Body and head of a jockey, crouched over a toy racehorse. Separate arms and legs plug into it and hold it up. Datum: the hip's axis, x forward, y up, z from the middle plane (mm).

- Legs: 6.0 pegs, 2.9 long, from both sides at (0, 0); they seat at z ±6.5.
- Arms: 4.0 pegs, 2.9 long, at (24.3, −3.3); they seat at z ±8.
- A child pushes the pegs in by hand, without glue; they stay in and don't turn loosely.
- Below, the battery slides out under the jockey. Stay above a line through (24.4, −13.9) that rises 16° to the rear.
- Ahead, the horse's mane rises forward at 31° from (30, −11.6); stay above it.
- Nothing higher than y 9.
- Light, since it sits high on a hopping toy; white; falls of 0.7 m.
- 30,000 a year.

A solid body would be heavy up high and would sink as it cools. I mould a shell in white ABS, 13 mm wide and open below and in front, round a central spine. The mould parts in the middle plane, and a slide from below hollows both sides of the spine.

The spine is about 2.5 mm thick and runs on into the head, a disc of 12 mm. Seen from the side it gives the crouched outline, and its top stays at y 7.3. The back slopes forward, and the belly stays just above the battery's path.

Hip sockets lie in the sides. The shoulders need seats at z ±8, so a round boss of 6.2 mm stands out from each side there. Every socket has three crush ribs, 0.1 mm inside the peg's size and 3 mm long. They grip pegs of slightly different size, and a hand can still push them home. The torso's outer edges are rounded; the head's rim and the shoulder bosses are left square.

The model, in CadQuery:

```python
"""Jockey body."""

import math
import cadquery as cq

DRAFT = 1.0
LEAST_DRAFT = 0.6
PLATE = 2.0  # half the thickness of the blank for spine and head, which spine_slab trims to about 2.5 in all
TIGHT, RIBS, RIB_WIDE = 0.1, 3, 0.3  # crush ribs in a socket stand this much inside their peg's size
LAND = 3.0  # the ribs grip over this length; three of them take about 35 N to push home
RUN = 0.2  # play of a peg in its socket, between the ribs
SHOULDER = (24.3, -3.3)
JOCKEY_HEAD = (32.6, 1.3)
JOCKEY_HEAD_R = 6.0
TORSO_HALF = 6.5
TORSO_WALL = 1.5
SOCKET_Y = 8.0
HIP_PEG = 6.0
ARM_PEG = 4.0


def polar(r, degrees, about=(0, 0)):
    return (about[0] + r * math.cos(math.radians(degrees)), about[1] + r * math.sin(math.radians(degrees)))


def bearing(a, b):
    return math.degrees(math.atan2(b[1] - a[1], b[0] - a[0]))


def wrap(*circles):
    """An outline drawn anticlockwise round circles (x, y, radius)."""
    ways = [bearing(a, b) - 90 - math.degrees(math.asin((b[2] - a[2]) / math.dist(a[:2], b[:2]))) for a, b in zip(circles, circles[1:] + circles[:1])]
    sketch = cq.Workplane("XY")
    for k, a in enumerate(circles):
        turn = (ways[k] - ways[k - 1]) % 360
        start, middle, end = [polar(a[2], ways[k - 1] + turn * f, a) for f in (0, 0.5, 1)]
        sketch = sketch.lineTo(*start) if k else sketch.moveTo(*start)
        sketch = sketch.threePointArc(middle, end)
    return sketch.close()


def ribbed(at, d, face):
    """The mouth of a socket, up from -face, whose crush ribs grip a peg d across."""
    mouth = cq.Workplane("XY", origin=(*at, -face))
    ribs = mouth.polarArray(d / 2, 30, 360, RIBS).rect(1, RIB_WIDE).extrude(LAND)
    core = mouth.circle((d - TIGHT) / 2).extrude(LAND)
    return mouth.circle((d + RUN) / 2).extrude(LAND).cut(ribs).union(core)


def torso_room():
    """The jockey's body is open below and in front."""
    half = TORSO_HALF - TORSO_WALL + 0.2
    side = (
        cq.Workplane("XY")
        .polyline([(0, -14), (30, -14), (30, 5), (22.5, 5), (22.4, 1.5), (6.5, 4), (0, 3.4)])
        .close()
        .extrude(TORSO_HALF, both=True)
    )
    return (
        cq.Workplane("ZX", origin=(0, -14, 0))
        .center(0, (3.9 + 28.2) / 2)
        .rect(2 * half, 28.2 - 3.9)
        .extrude(20, taper=LEAST_DRAFT)
        .intersect(side)
    )


def spine_slab():
    return cq.Workplane("XZ", origin=(0, 8, 0)).center(22.5, 0).rect(45, 2.5).extrude(14, taper=LEAST_DRAFT)


torso = (
    wrap((0, 0, 4.6), (9, -7.2, 1.5), (19.3, -8.3, 1.5), (*SHOULDER, 3.4), (22, 1.6, 1.5), (6.5, 2.5, 3))
    .extrude(TORSO_HALF, taper=LEAST_DRAFT)
    .faces(">Z")
    .edges()
    .fillet(0.9)
    .mirror("XY", union=True)
)
shoulders = cq.Workplane("XY").center(*SHOULDER).circle(6.2 / 2).extrude(SOCKET_Y, both=True)

head = cq.Workplane("XY").center(*JOCKEY_HEAD).circle(JOCKEY_HEAD_R).extrude(PLATE, both=True)
spine = (
    cq.Workplane("XY")
    .polyline([(3.5, -2.5), (29, -1.6), (29, 2.4), (22, 2.4), (6.5, 4.5), (3.5, 4.2)])
    .close()
    .extrude(PLATE, both=True)
    .union(head)
    .intersect(spine_slab())
)

# the hip socket is cored on to the middle, the arm socket into the torso's room
hip_core = cq.Workplane("XY", origin=(0, 0, -TORSO_HALF)).circle((HIP_PEG - 0.8) / 2).extrude(TORSO_HALF, taper=DRAFT)
arm_core = cq.Workplane("XY", origin=(*SHOULDER, LAND - SOCKET_Y)).circle(ARM_PEG / 2).extrude(SOCKET_Y - LAND - 3)
hip_socket = ribbed((0, 0), HIP_PEG, TORSO_HALF).union(hip_core)
arm_socket = ribbed(SHOULDER, ARM_PEG, SOCKET_Y).union(arm_core)

body = torso.union(shoulders).cut(torso_room()).union(spine)
for socket in (hip_socket, arm_socket):
    body = body.cut(socket).cut(socket.mirror("XY"))

result = body
```
